Four upright posts carry a small tubular frame over the rear of a tracked robot, and with it a camera mast of about 2 kg and an antenna. Each stands on the hull's 8 mm aluminium rim, which can be reached from below, and ends 250 mm higher under a 12 mm square aluminium tube that it is welded to; after welding, clamps with 12.2 mm bores slide on from its foot and grip it at the side. The frame works outdoors and gets knocks of some 200 N at its top, shared by the four, and 480 posts are needed a year.

The clamps' bores call for a 12 mm round, so what is left to settle is whether it is solid and how it stands on the hull. A tube would need a plug for a thread; solid 6061 bar takes one directly and welds to the frame above.

A 200 N knock gives each post 50 N. Held at both ends, it bends with 50 × 250 / 2 = 6,250 N·mm. Where the foot is bored for its thread the section modulus is 159 mm³, so the stress is 39 MPa, which also suits the softened metal beside the upper weld.

The foot has an M6 thread 15 mm deep, for a screw from inside the hull. The knock tries to lift one edge of the 12 mm foot with about 1 kN, well below what a tightened M6 holds. The bar is sawn square to 250 mm and tapped. It needs no turning, since drawn bar is true enough for the clamps' bores.

The part in CadQuery (millimetres):

```python
"""Frame post."""

import cadquery as cq

PITCH = {6: 1}  # ISO 261
HULL_TOP = 160
POST_D = 12
FRAME_Z = 416
RAIL = 12

post = (
    cq.Workplane("XY")
    .circle(POST_D / 2)
    .extrude(FRAME_Z - RAIL / 2 - HULL_TOP)
    .faces("<Z")
    .workplane()
    .hole(6, 15)
    .faces("<Z")
    .workplane()
    .hole(6 - PITCH[6], 15 + 2.5 * PITCH[6])
)

result = post
```
